A laser scanner in a robot's nose must look out through the middle of a slot, which puts its underside 52 mm above the floor plate. Design what it stands on.

From the point on the plate under the scan axis: the scanner is 76 mm in diameter, weighs 190 g, and has M3 threads on a 40 mm square in its underside. The floor plate has M4 threads 24 mm fore and aft and 49 mm to each side. Swivelling casters on both sides come no nearer than 95 mm. The scanner's head turns at 600 rpm, and the robot crosses 10 mm sills. The scanner has to come out together with its support, from above. One per robot, 200 a year.

A 190 g scanner needs a level seat at the right height more than it needs strength. A bridge bent from one strip of 1.5 mm DC01 gives that: two feet, two legs and a top whose upper face is 52 mm above the floor plate.

The strip is 64 mm wide fore and aft, so the scanner's round base overhangs it by 6 mm at each end while all four M3 screws have metal round them. The legs stand 72 mm apart inside, which leaves room for a key to the M3 heads under the top. These screws go in on the bench.

The feet turn outward, 22 mm long, so the four M4 screws are reached from above beside the scanner, and the two come out as one. At 58 mm from the middle the feet stay well clear of the casters. The part is laser cut, bent feet first and powder coated.

CAD program (CadQuery, mm):

```python
"""Lidar stand."""

import cadquery as cq

CLEARANCE = 37
SHEET, BEND_R = 1.5, 1.5  # thickness, and inside radius of the bends
BASE_T = 5
BASE_TOP = CLEARANCE + BASE_T
CLEAR = {3: 3.4, 4: 4.5, 5: 5.5, 6: 6.6}  # ISO 273 medium
LIDAR_Z = 94
LIDAR_PITCH = 40
STAND_W, STAND_SPAN, STAND_FOOT, STAND_HOLES = 64, 72, 22, (48, 98)


def hat(span, height, foot, width, t=SHEET, r=BEND_R):
    """A bridge on two feet; span and height are inside sizes."""
    s = span / 2
    under = [(-s - foot, 0), (-s, 0), (-s, height), (s, height), (s, 0), (s + foot, 0)]
    over = [(s + foot, t), (s + t, t), (s + t, height + t), (-s - t, height + t), (-s - t, t), (-s - foot, t)]
    return (
        cq.Workplane("YZ")
        .polyline(under + over)
        .close()
        .extrude(width / 2, both=True)
        # inside of the bends, then outside
        .edges("|X and (not (<Z or >Z or <Y or >Y))")
        .fillet(r)
        .edges("|X and (<Z or >Z) and (not (<Y or >Y))")
        .fillet(r + t)
    )


result = (
    hat(STAND_SPAN, LIDAR_Z - BASE_TOP - SHEET, STAND_FOOT, STAND_W)
    .faces(">Z")
    .workplane(origin=(0, 0, 0))
    .rarray(*STAND_HOLES, 2, 2)
    .hole(CLEAR[4])
    .faces(">Z")
    .workplane(origin=(0, 0, 0))
    .rarray(LIDAR_PITCH, LIDAR_PITCH, 2, 2)
    .hole(CLEAR[3])
)
```
